This is the floor of a quadcopter's body, and the arms, posts and electronics are screwed to it; 20,000 are needed a year. Measured from the centre of the electronics, with y toward the tail, it takes M3 screws for the 5 mm thick arms at (±10.5, ±34) and (±19.5, ±25.5), for posts at (±16, -68.5) and (±10, 83), and on 30.5 mm squares centred at y 0 and y 57.5, with M2 screws on 20 mm squares at the same two centres, and it locates two upright plates by tabs 5 mm long and 2 mm thick at (±10.5, -68). Each arm lifts with up to 25 N at (±112, ±96), and a 2.5 mm plate over each pair of arm roots, one in front and one behind, shares the bending; the aircraft should be light, and it lands on rough ground.

The arms set the strength. Each brings 25 x 112 = 2,800 N mm to the centre line. This plate and the one over the roots carry that as a couple 7.5 mm apart, so each sees 373 N.

I blank it from 2.5 mm 7075-T6, because 20,000 a year pays for a die, and anodise it. The main strip that crosses the centre line between the arms is 11 mm wide at its narrowest. Even if the force runs in line with the outer screws, 10 mm off the strip's middle, it sees about 90 MPa, far below yield.

That leaves metal to spare, so windows lighten the plate and leave a spine and diagonals between the screw points. Their corners are rounded for the punches. The outline is 49 mm wide at the arms and draws in between them. There the plate also bends lengthwise, and at y 0 the windows leave 14 mm of metal. If all the weight sat at the middle and this plate carried it alone, the two arms at one end would bring 2 x 25 x 96 = 4,800 N mm, or about 330 MPa. That is more than the strip between the arms sees, but still below the yield of about 500 MPa, so the windows there shouldn't grow.

M3 holes are 3.2 mm and M2 holes 2.2 mm. The tab slots are 5.7 x 2.2 mm, so the tabs drop in freely.

The model, in build123d:

```python
"""Bottom plate."""

from build123d import *

SIDES = (1, -1)
PLATE_T = 2.5
DECK_T = 2
M3_HOLE, M2_HOLE = 3.2, 2.2
FRONT_POST, MID_POST, REAR_POST = (16, -68.5), (10.5, 34), (10, 83)
ARM_BOLT = (19.5, 25.5)
STACK, SMALL_STACK = 30.5, 20  # standard flight-stack squares
VTX_Y = 57.5
WINDOW_R = 0.8
BOTTOM_EDGE = [(3.5, -80.5, 3), (10.5, -83.5, 2), (16.5, -78.5, 10), (19.8, -71, 8), (19.8, -65.5, 3), (16, -62, 2), (16, -41, 6),
               (24.5, -29, 4), (24.5, -23, 4), (19, -19, 2), (19, -12.5, 2), (16, -9.5, 3), (16, 9.5, 3), (19, 12.5, 2), (19, 19, 2),
               (24.5, 23, 4), (24.5, 29, 4), (19, 37, 4), (19, 44.5, 3), (13.5, 49, 3), (13.5, 66, 3), (19, 70.5, 3),
               (19, 75, 3), (15, 78, 1.5), (15, 88, 3), (6, 88, 2), (3.5, 86, 2)]
BOTTOM_WINDOWS = [[(2, -63), (10.5, -59), (10.5, -49.5), (2, -53.5)], [(2, -50), (10.5, -46), (10.5, -41), (2, -41)],
                  [(2, -20), (10.5, -20), (10.5, -14.5), (6, -12), (6, -7), (2, -7)], [(2, 20), (10.5, 20), (10.5, 14.5), (6, 12), (6, 7), (2, 7)],
                  [(2, -4.5), (11, -4.5), (11, 4.5), (2, 4.5)], [(2, 42), (6.5, 42), (6.5, 51), (2, 49)],
                  [(2, 52), (9.5, 55.5), (9.5, 62.5), (2, 59)], [(2, 62), (6.5, 64), (6.5, 74), (2, 74)]]
BOTTOM_CENTRE_WINDOWS = [[(4, -77), (6.5, -73), (6.5, -66)], [(11, -22.5), (6, -30)], [(11, 22.5), (6, 30)], [(6, 76.5), (4, 83)]]
CAMERA_W = 19
TAB_Y = -68
TAB_SLOT = (DECK_T + 0.2, 5.7, 0.5)


def rounded(corners, radius=0):
    """A face through corners (x, y) or (x, y, radius)."""
    with BuildSketch() as face:
        with BuildLine():
            FilletPolyline(*[c[:2] for c in corners], radius=[c[2] if len(c) > 2 else radius for c in corners], close=True)
        make_face()
    return Sketch([f if f.normal_at().Z > 0 else -f for f in face.faces()])


def whole(half):
    """The corners of both halves of an outline."""
    return [*half, *[(-c[0], *c[1:]) for c in reversed(half)]]


def flipped(corners, sx=1, sy=1):
    return [(sx * c[0], sy * c[1], *c[2:]) for c in corners]


def pair(point):
    return [(s * point[0], point[1]) for s in SIDES]


def four(point):
    return [(sx * point[0], sy * point[1]) for sy in SIDES for sx in SIDES]


def square(side, y=0):
    return [(px, y + py) for px, py in four((side / 2, side / 2))]


def tab_slots():
    with BuildSketch() as slots:
        with Locations(*pair(((CAMERA_W + DECK_T) / 2, TAB_Y))):
            RectangleRounded(*TAB_SLOT)
    return slots.sketch


with BuildPart() as plate:
    with BuildSketch():
        add(rounded(whole(BOTTOM_EDGE)))
        for window in BOTTOM_WINDOWS:
            for side in SIDES:
                add(rounded(flipped(window, side), WINDOW_R), mode=Mode.SUBTRACT)
        for window in BOTTOM_CENTRE_WINDOWS:
            add(rounded(whole(window), 2 * WINDOW_R), mode=Mode.SUBTRACT)
        add(tab_slots(), mode=Mode.SUBTRACT)
    extrude(amount=PLATE_T)
    with Locations(*pair(FRONT_POST), *pair(REAR_POST), *four(MID_POST), *four(ARM_BOLT), *square(STACK), *square(STACK, VTX_Y)):
        Hole(M3_HOLE / 2)
    with Locations(*square(SMALL_STACK), *square(SMALL_STACK, VTX_Y)):
        Hole(M2_HOLE / 2)

result = plate.part
```
